The two floor rails of a gym machine need a cross member that keeps them apart and square. It ends on two upright steel plates, 60 mm high and centred 55.5 mm above the floor. At the member's middle line the plates are 594 mm apart, and in plan each closes toward the rear by 9°. People will step on it, so it must carry 1500 N at mid-length. It stands indoors on a floor that is mopped, and 300 are needed a year.

A step at mid-length gives 1500 × 594 / 4 = 223 Nm. I take S235 tube 75 × 50 with a 2 mm wall, laid flat. With a vent hole at mid-length its section modulus is about 7.5 cm³, so the stress is only 30 MPa and a thicker wall would just add mass. Laid flat it is 50 mm high, which leaves 5 mm above and below for a weld on the 60 mm plates. On edge, at 75 mm, it would overhang them.

The tube is sawn with a 9° mitre at each end, so that it meets both plates squarely without packing. Welding closes both ends, so a 6 mm hole in the underside lets the air out and stays out of sight. Powder coat protects it from the mop.

The part in CadQuery (millimetres):

```python
"""Middle member, drawn along z about its own middle, which lies 55.5 above the floor; +x is the rear and +y is down."""

from math import cos, radians, tan
import cadquery as cq

WIDE, NARROW, CORNER = 75, 50, 5  # frame tube
WALL, THIN_WALL = 3, 2
HALF = NARROW / 2
PLATE = 6
VENT = 6  # lets the air out of a tube that is welded shut
RAIL_X, RAIL_Y, SPLAY = -975, -425, 9  # the rails close toward the rear
MIDDLE_X = -365


def tand(angle):
    return tan(radians(angle))


# Half the length on the centreline, between the faces of the floor flanges
reach = -(RAIL_Y + (MIDDLE_X - RAIL_X) * tand(SPLAY) + (HALF + PLATE) / cos(radians(SPLAY)))
skew = WIDE * tand(SPLAY)
stock = 2 * (reach + skew)

bore = (
    cq.Workplane("XY")
    .box(WIDE - 2 * THIN_WALL, NARROW - 2 * THIN_WALL, stock)
    .edges("|Z")
    .fillet(CORNER - THIN_WALL)
)

# Mitred ends, seen from above; wider than the tube
mitres = (
    cq.Workplane("XZ")
    .polyline([
        (-WIDE, -reach - skew),
        (WIDE, -reach + skew),
        (WIDE, reach - skew),
        (-WIDE, reach + skew),
    ])
    .close()
    .extrude(NARROW, both=True)
)

vent = cq.Workplane("XZ", origin=(0, HALF, 0)).circle(VENT / 2).extrude(2 * WALL)

result = (
    cq.Workplane("XY")
    .box(WIDE, NARROW, stock)
    .edges("|Z")
    .fillet(CORNER)
    .cut(bore)
    .intersect(mitres)
    .cut(vent)
)
```
